Please design the body of a robot's drive wheel, which a technician swaps together with its worn tread.

Zero is the hub's mounting face, with outboard positive. The hub has a spigot of 91.95 mm diameter, 13 mm long, and four M8 threads on a 110 mm circle. Behind the face lies its flange, 132 mm across and 12 thick, and from −33 inward reducer screws reach out to 127 mm diameter. The wheel may extend from −35 to +18.

A polyurethane tread of 190 mm outside diameter and 48 mm width, centred at −8, is moulded on. It must not peel off sideways in turns on the spot.

The wheel carries 2 kN and 95 N m at peak, indoors. Screw heads must not stand proud. 600 a year.

The tread is centred inboard of the mounting face, so the core is a deep cup: a 14 mm web on the hub, and a drum 50 mm wide reaching back to −33 over the flange, as far as the screws. Its 136 mm recess clears the flange by 2 mm all round.

It is 6061-T6, turned in two chuckings and drilled. Aluminium keeps the wheel light to handle, and turning needs no tooling.

The 92 mm bore centres the core on the spigot; the screws only clamp. At 55 mm radius, 95 N m asks 1.7 kN of friction between the faces, little for four M8 screws. Counterbores 9 mm deep sink their heads and leave 5 mm of web beneath.

On the 154 mm drum stands a rim of 175 mm diameter, 40 mm wide. The tread wraps its top and both flanks, so side forces press rubber against metal and don't rely on the bond alone. The core is anodised, with the rim masked, then blasted and primed for bonding.

CAD program (CadQuery, mm):

```python
"""Wheel core. z = 0 is the drum's inboard end and z points outboard; the hub's mounting face, the brief's zero, lies at z = 33."""

import math
import cadquery as cq

CLEAR = {3: 3.4, 4: 4.5, 5: 5.5, 6: 6.6, 8: 9, 10: 11}  # ISO 273 clearance holes
M8_BORE = 14
LEAD_IN = 0.5
EDGE_BREAK = 0.3  # on cut edges that a hand meets


def polar(radius, angle, centre=(0, 0)):
    return (centre[0] + radius * math.cos(math.radians(angle)), centre[1] + radius * math.sin(math.radians(angle)))


def circle_of(diameter, count, start=0, centre=(0, 0)):
    return [polar(diameter / 2, start + k * 360 / count, centre) for k in range(count)]


WHEEL_W = 50
CORE_D, CORE_LIP_D, CORE_DISH_D, CORE_DISH = 154, 138, 128, 3
CORE_RECESS_D, CORE_RECESS = 136, 33
CORE_RIM_D, CORE_RIM_W = 175, 40  # the tread is moulded round this rim and down both its flanks
HUB_D = 92
WHEEL_SCREWS, WHEEL_BORE_DEPTH = circle_of(110, 4), 9


def rims(body, *diameters):
    """The round edges of those diameters."""
    return body.edges("%CIRCLE").filter(lambda edge: any(abs(2 * edge.radius() - d) < 0.001 for d in diameters))


def core_rim():
    rim = cq.Workplane("XY", origin=(0, 0, (WHEEL_W - CORE_RIM_W) / 2)).circle(CORE_RIM_D / 2).extrude(CORE_RIM_W)
    rim = rims(rim, CORE_RIM_D).chamfer(LEAD_IN)
    return rim.faces(">Z").workplane().hole(CORE_D)


core = (
    cq.Workplane("XZ")
    .polyline([
        (CORE_RECESS_D / 2, 0), (CORE_D / 2, 0), (CORE_D / 2, WHEEL_W), (CORE_LIP_D / 2, WHEEL_W), (CORE_DISH_D / 2, WHEEL_W - CORE_DISH),
        (HUB_D / 2, WHEEL_W - CORE_DISH), (HUB_D / 2, CORE_RECESS), (CORE_RECESS_D / 2, CORE_RECESS),
    ])
    .close()
    .revolve(360, (0, 0, 0), (0, 1, 0))
)
core = rims(core, CORE_D, HUB_D).chamfer(LEAD_IN)
core = core.union(core_rim())
core = (
    core.copyWorkplane(cq.Workplane("XY", origin=(0, 0, WHEEL_W - CORE_DISH)))
    .pushPoints(WHEEL_SCREWS)
    .cboreHole(CLEAR[8], M8_BORE, WHEEL_BORE_DEPTH)
)
core = rims(core, M8_BORE).filter(lambda edge: edge.Center().z > WHEEL_W - CORE_DISH - 1).chamfer(EDGE_BREAK)
core = rims(core.faces("<Z"), CORE_RECESS_D).chamfer(EDGE_BREAK)

result = core
```
